The rear half of a pipe camera's sealed body hangs between two fork arms and tilts 120 degrees each way. Measured from the tilt axis at mid-width: the arms' inner faces are 30 mm to each side. Behind, the fork's base comes within 52.5 mm of the axis, and at full tilt its face lies 42.5 mm from the axis, along the camera's top or bottom. Each side takes a trunnion with a flange 34 mm across and 2 thick, a 13.95 mm pilot 3 mm long and four M3 holes on a 25 mm circle. The body's front half, 59 x 82 mm with 16 mm corners, joins 26 mm ahead of the axis. Inside stands a circuit board, 38 x 54 mm, 22 mm behind the axis, on two posts 15 mm above and below it. It must hold 10 m of water in sewage. We build 150 a year.

The fork decides the outside. With a half-height of 41 mm the body passes the base's face by 1.5 mm at full tilt. The rear wall also lies 41 mm back, but square corners there would swing at 58 mm and hit the base. Rounded to 17 mm they swing at 51 mm and pass.

Milled 6061, anodised, keeps both trunnion seats in one block. The room inside is 40 x 60 mm and 54 mm deep. Its 7 mm corners let a 14 mm cutter reach the floor.

The side walls are 9.5 mm thick. That allows a 2 mm recess for each trunnion's flange, an O-ring groove round its 14 mm bore, and blind M3 threads that do not break into the dry room.

Two long M3 screws hold the front half. They lie in grooves in the top and bottom, outside the O-ring round the joint, so no screw needs a seal. Two dowels set the halves in line.

CAD program (CadQuery, mm):

```python
"""Camera housing."""

import cadquery as cq
from math import cos, radians, sin, tan

TAP_DRILL = {2: 1.6, 2.5: 2.05, 3: 2.5, 4: 3.3, 5: 4.2, 6: 5, 8: 6.8, 10: 9, 12: 11, 20: 18.5}
RUN_OUT = {2.5: 1, 3: 1, 4: 1.5, 5: 1.5, 6: 2, 8: 2}  # thread past the screw, and drill past the thread
CLEAR = {2: 2.4, 2.5: 2.9, 3: 3.4, 4: 4.5, 5: 5.5, 6: 6.6, 8: 9}
LEAD_IN = 0.4
GROOVE_W = 2
GROOVE_H = 1.15
GROOVE_LAND = 1.2
DOWEL_D, DOWEL_L, DOWEL_PRESS = 3, 10, 0.02
TRUNNION_D = 34
TRUNNION_T = 2
TRUNNION_PILOT = 14
TRUNNION_SCREWS = [(12.5 * cos(radians(a)), 12.5 * sin(radians(a))) for a in (45, 135, 225, 315)]
CAMERA_X = 29.5
CAMERA_H = 41
CAMERA_R = 16
SEAM_Y = -26
TRUNNION_X = CAMERA_X - TRUNNION_T
CAMERA_REAR, CAMERA_REAR_R = 41, 17
FLUTE_W, FLUTE_Y, FLUTE_Z, TIE_Z = 10.5, -6, 32.8, 36  # grooves for the two long screws
INSIDE_X = 20
INSIDE_H = 30
INSIDE_R = 7
INSIDE_REAR = 28
CAMERA_DOWEL_X = 26
HEAD_BOARD_HOLES = [(0, -15), (0, 15)]
LEFT = (1, 0, 0)
RIGHT = (-1, 0, 0)
FRONT = (0, -1, 0)


def across(y):
    """Workplane at y: its axes are x and z, and it extrudes to the front."""
    return cq.Workplane("XZ", origin=(0, y, 0))


def rounded(width, height, r):
    return cq.Sketch().rect(width, height).vertices().fillet(r)


def holes(points, out, profile):
    """Holes whose mouths lie at the points and face out; the profile is (radius, depth) from the mouth down."""
    corners = [(0, 0)] + [(r, -depth) for r, depth in profile]
    if profile[-1][0]:
        corners.append((0, -profile[-1][1]))
    tool = cq.Workplane("XZ").polyline(corners).close().revolve(360, (0, 0, 0), (0, 1, 0)).val()
    return cq.Workplane("XY").newObject(
        [tool.moved(cq.Location(cq.Plane(origin=point, normal=out))) for point in points]
    )


def plain(d, depth):
    return [(d / 2, 0), (d / 2, depth)]


def seat(d, depth, lead_in=LEAD_IN):
    return [(d / 2 + lead_in, 0), (d / 2, lead_in), (d / 2, depth)]


def drilled(d, depth, start=0):
    """Blind, with the point of a 140 degree drill."""
    return [(d / 2, start), (d / 2, depth), (0, depth + d / 2 * tan(radians(20)))]


def tapped(m, grip):
    """Blind thread for a screw that goes in by grip."""
    return plain(m, grip + RUN_OUT[m]) + drilled(TAP_DRILL[m], grip + 2 * RUN_OUT[m], grip + RUN_OUT[m])


def dowelled(depth, fit=-DOWEL_PRESS):
    return plain(DOWEL_D + fit, depth + 0.5) + drilled(DOWEL_D - 0.2, depth + 1.5, depth + 0.5)


def camera_room(by=0):
    """Outline of the room, grown by an amount."""
    return rounded(2 * (INSIDE_X + by), 2 * (INSIDE_H + by), INSIDE_R + by)


camera_side = (
    cq.Workplane("XY")
    .box(2 * CAMERA_X + 2, CAMERA_REAR - SEAM_Y, 2 * CAMERA_H)
    .translate((0, (CAMERA_REAR + SEAM_Y) / 2, 0))
    .faces(">Y")
    .edges("|X")
    .fillet(CAMERA_REAR_R)
)
housing = (
    across(CAMERA_REAR + 1)
    .placeSketch(rounded(2 * CAMERA_X, 2 * CAMERA_H, CAMERA_R))
    .extrude(CAMERA_REAR + 2 - SEAM_Y)
    .intersect(camera_side)
)
for s in (1, -1):
    flute = (
        cq.Workplane("XY", origin=(0, (FLUTE_Y + 2 * CAMERA_H) / 2, s * FLUTE_Z))
        .placeSketch(rounded(FLUTE_W, 2 * CAMERA_H - FLUTE_Y, 2.4))  # round corners
        .extrude(s * CAMERA_H)
    )
    housing = housing.cut(flute)
housing = housing.cut(holes([(0, SEAM_Y, s * TIE_Z) for s in (1, -1)], FRONT, plain(CLEAR[3], FLUTE_Y - SEAM_Y)))

# Room, seal, dowels, board posts and the trunnions' seats
room = across(INSIDE_REAR).placeSketch(camera_room()).extrude(INSIDE_REAR - SEAM_Y)
seal_groove = (
    across(SEAM_Y)
    .placeSketch(camera_room(GROOVE_LAND + GROOVE_W))
    .extrude(-GROOVE_H)
    .cut(across(SEAM_Y).placeSketch(camera_room(GROOVE_LAND)).extrude(-GROOVE_H))
)
housing = (
    housing.cut(room)
    .cut(seal_groove)
    .cut(holes([(s * CAMERA_DOWEL_X, SEAM_Y, 0) for s in (1, -1)], FRONT, dowelled(DOWEL_L / 2)))
    .cut(holes([(x, INSIDE_REAR, z) for x, z in HEAD_BOARD_HOLES], FRONT, tapped(3, 6)))
)
for s, out in ((1, LEFT), (-1, RIGHT)):
    trunnion_groove = (
        cq.Workplane("YZ", origin=(s * TRUNNION_X, 0, 0))
        .circle(TRUNNION_PILOT / 2 + GROOVE_LAND + GROOVE_W)
        .circle(TRUNNION_PILOT / 2 + GROOVE_LAND)
        .extrude(-s * GROOVE_H)
    )
    housing = (
        housing.cut(holes([(s * CAMERA_X, 0, 0)], out, plain(TRUNNION_D + 0.5, TRUNNION_T)))
        .cut(holes([(s * TRUNNION_X, 0, 0)], out, seat(TRUNNION_PILOT, TRUNNION_X - INSIDE_X)))
        .cut(trunnion_groove)
        .cut(holes([(s * TRUNNION_X, u, v) for u, v in TRUNNION_SCREWS], out, tapped(3, 4)))
    )

result = housing
```
